- Seals a round cover on the side of a robot's wrist: grease inside, cardboard dust outside, 5 to 40 °C.
- The cover is flat underneath and 160 mm across, with a 1 mm chamfer round its lower edge.
- It sits on a flat turned plate, 200 mm across, with a 44 mm hole in the middle.
- Ten M6 screws, evenly spaced on a 142 mm circle, pass through cover, seal and plate.
- Fresh grease is pumped in through the cover's centre.
- Nothing may stand out past the plate.
- 400 a year, plus spares for dealers.

Two flat faces and a ring of screws call for a flat ring. NBR withstands grease and is cut from sheet without a mould.

The inside is 118 mm across. That leaves 8.7 mm of rubber between the grease and the screw holes, so grease can't creep out along the screws. Outside the holes the cover still presses on 4.7 mm of rubber, which keeps dust away from them.

The sheet is 3 mm thick and is squeezed to about 2.55 mm. The ten holes are 6.6 mm, clear of the M6 threads. The ring is 180 mm across, so a 10 mm border shows round the cover and stays inside the plate's edge.

The part in FreeCAD (millimetres):

```python
"""Cover gasket."""

import math
import FreeCAD as App
import Part
from FreeCAD import Vector

CLEAR = {3: 3.4, 4: 4.5, 5: 5.5, 6: 6.6, 8: 9, 10: 11, 12: 13.5, 16: 17.5, 20: 22}


def polar(r, angle):
    return r * math.cos(math.radians(angle)), r * math.sin(math.radians(angle))


def circle_of(d, angles, start=0):
    """Places on a bolt circle; angles is a list, or a count of even steps."""
    angles = [start + 360 * k / angles for k in range(angles)] if isinstance(angles, int) else angles
    return [Vector(*polar(d / 2, a), 0) for a in angles]


COVER_PCD = 142
GASKET_D = 180
GASKET_T = 3
COVER_HOLES = circle_of(COVER_PCD, 10)

gasket = Part.makeCylinder(GASKET_D / 2, GASKET_T)
gasket = gasket.cut(Part.makeCylinder(COVER_PCD / 2 - 12, GASKET_T))
for place in COVER_HOLES:
    gasket = gasket.cut(Part.makeCylinder(CLEAR[6] / 2, GASKET_T, place))

result = gasket
Part.show(result)
```
